The shaft joins propeller, rotor bell and bearings in a drone's outrunner motor. Heights are from the frame's top face, z = 0.

- Bearings, 3 mm bore: z = 1 to 5 and 6.8 to 10.8. Their inner rings are 4.6 mm outside.
- Aluminium bell: 5 mm hole from z = 12.4 to 15.7. It must not slip or creep.
- Propeller: 5 mm bore, z = 15.7 to 21.7, clamped down on the bell by a low flanged M5 locknut 5.8 mm high.
- The rotor pulls upward with 6 N and must be held from below. There the frame has a 6.5 mm hole.
- Under the lower bearing's inner ring: a 0.35 mm shim washer, then a 0.8 mm O-ring squeezed to 0.65 mm, down to z = 0.
- Torque 0.083 N·m, 36,000 rpm, and blade strikes.
- Used in rain and dust.
- 12,000 a year.

Blade strikes bend the shaft at the upper bearing, where it is only 3 mm thick. Each 10 N at the propeller's hub, 9.9 mm above that bearing's middle, adds 38 MPa. So it is 420 stainless steel, turned, hardened and then ground on its seats.

The journal is 2.99 mm and ends in a 4.2 mm shoulder that rests on the upper bearing's inner ring alone. Above it a 6.5 mm collar stops the bell, so the nut clamps propeller and bell against steel. The bell's seat is 5.025 mm, a 0.025 mm press. The propeller's pilot is 4.97 mm.

The M5 thread starts at z = 21, inside the hub, so the nut can always pull down. A 3.9 mm relief lets the threading tool run out.

An M2 thread in the lower end takes the screw that holds the rotor down. Its 5 mm head stops against the shaft's end at z = 0 and presses through O-ring and shim on the lower bearing's inner ring. Its drilling stops at z = 6.5, just below the upper bearing, which leaves the journal solid where it bends most. A 2.4 mm hole lightens the tip.

The model, in FreeCAD:

```python
"""Motor shaft."""

import math
import FreeCAD as App
import Part
from FreeCAD import Vector

M2 = 2
M2_CORE = 1.6
BASE_H = 10.8
LEAD_IN = 0.3
BELL_TOP = 15.7
BELL_ROOF_Z = 12.4
SHAFT_D, SHAFT_TIP, SHAFT_HOLLOW, SHAFT_HOLLOW_DEPTH = 5, 28.3, 2.4, 5  # M5 propeller shaft
JOURNAL_D, SHAFT_STEP_D, SHAFT_COLLAR_D, SHAFT_COLLAR_Z = 2.99, 4.2, 6.5, 11.6
SHAFT_PRESS_D, SHAFT_PILOT_D = 5.025, 4.97  # ground
RELIEF_D = 3.9
RELIEF_Z = 19.4
THREAD_Z = 21
SHAFT_THREAD, SHAFT_DRILL = 4.8, 6


def drilled(diameter, depth):
    """Half section of a blind hole from z = 0 upward, with the drill's 118 degree point."""
    return [(0, 0), (diameter / 2, 0), (diameter / 2, depth), (0, depth + diameter / 2 / math.tan(math.radians(59)))]


def tapped(thread, depth):
    """The same for an M2 hole with its thread."""
    return [(0, 0), (M2 / 2, 0), (M2 / 2, thread), (M2_CORE / 2, thread), *drilled(M2_CORE, depth)[2:]]


def turned(points):
    """Revolves a half section (radius, z) into a solid."""
    wire = Part.makePolygon([Vector(r, 0, z) for r, z in [*points, points[0]]])
    return Part.Face(wire).revolve(Vector(0, 0, 0), Vector(0, 0, 1), 360)


def shaft_outside():
    journal, step, collar, press, pilot = (d / 2 for d in (JOURNAL_D, SHAFT_STEP_D, SHAFT_COLLAR_D, SHAFT_PRESS_D, SHAFT_PILOT_D))
    return [(journal - LEAD_IN / 2, 0), (journal, LEAD_IN), (journal, BASE_H), (step, BASE_H), (step, SHAFT_COLLAR_Z), (collar, SHAFT_COLLAR_Z),
            (collar, BELL_ROOF_Z), (press, BELL_ROOF_Z), (press, BELL_TOP - LEAD_IN), (pilot, BELL_TOP), (pilot, RELIEF_Z),
            (RELIEF_D / 2, RELIEF_Z), (RELIEF_D / 2, THREAD_Z), (SHAFT_D / 2, THREAD_Z), (SHAFT_D / 2, SHAFT_TIP - 0.5), (SHAFT_D / 2 - 0.5, SHAFT_TIP)]


shaft = turned([(0, 0), *shaft_outside(), (0, SHAFT_TIP)])
shaft = shaft.cut(turned(tapped(SHAFT_THREAD, SHAFT_DRILL)))
shaft = shaft.cut(turned([(r, SHAFT_TIP - z) for r, z in drilled(SHAFT_HOLLOW, SHAFT_HOLLOW_DEPTH)]))

result = shaft
Part.show(result)
```
